Four hydraulic bulkhead unions leave a box beam through a cover plate. Their inner ends are out of a spanner's reach, yet they must not turn when the outer nuts are tightened.
- It lies against the back of the cover plate, which is 140 x 124 mm with 8 mm corners, on a threaded frame of the same outline with an 84 x 98 mm opening.
- Four M8 screws at 116 x 90 mm pass through both.
- Union centres, from the plate's middle: G3/8 at (-20, -33) and (-20, 11), G1/4 at (20, -11) and (20, 33).
- Each union has a hexagon 8 mm high behind the cover plate, 22 mm across flats for G3/8 and 19 for G1/4.
- It goes on over the studs, after the hoses are in.
- Needed: 400 a year.

A second spanner can't get in, so the plate itself acts as one. It has four hexagonal holes, each 0.5 mm wider across flats than its union. A union turns less than 3 degrees before its corners bite, and the plate still drops over all four by hand.

Laser cutting makes this cheap, since a hexagon costs no more than a round hole. In S355, 4 mm is enough: it grips half the height of each hexagon. Between the two holes of one column there is still more than 20 mm of plate.

Outline and corners repeat the cover plate, and the four 9 mm holes let the same M8 screws clamp both. The torque of the nuts then goes through those screws into the frame, and the hoses aren't twisted.

The part in CadQuery (millimetres):

```python
"""Union keeper. Lies under the port plate, and holds the unions' hexagons against the spanner."""

import math

import cadquery as cq

WORKING = (True, False, True, False)  # from below, on both sides: astern, pilot, ahead, case drain
HOSE_PITCH, UNION_STAGGER = 22, (-20, 20, -20, 20)
HOSE_ROWS = [(k - 1.5) * HOSE_PITCH for k in range(len(WORKING))]
PORT_PLATE = (140, 124)
PORT_PLATE_T = 4
PORT_SCREWS = (116, 90)
G38 = dict(d=16.66, pitch=1.337, af=22, ferrule=22, hose=20, bore=9)  # ISO 228 G3/8; hose DN10 in its spiral guard
G14 = dict(d=13.16, pitch=1.337, af=19, ferrule=18, hose=16, bore=5)  # ISO 228 G1/4; hose DN6 in its spiral guard
hexagons = True

plate = (
    cq.Workplane("XY")
    .box(*PORT_PLATE, PORT_PLATE_T)
    .edges("|Z")
    .fillet(8)
    .faces(">Z")
    .workplane(origin=(0, 0, 0))
    .rarray(*PORT_SCREWS, 2, 2)
    .hole(9)
)
for x, y, working in zip(UNION_STAGGER, HOSE_ROWS, WORKING):
    union = plate.faces(">Z").workplane(origin=(0, 0, 0)).center(x, y)
    if hexagons:
        af = (G38 if working else G14)["af"]
        plate = union.polygon(6, (af + 2 * 0.25) / math.cos(math.pi / 6)).cutThruAll()
    else:
        plate = union.hole(17 if working else 13.5)

result = plate
```
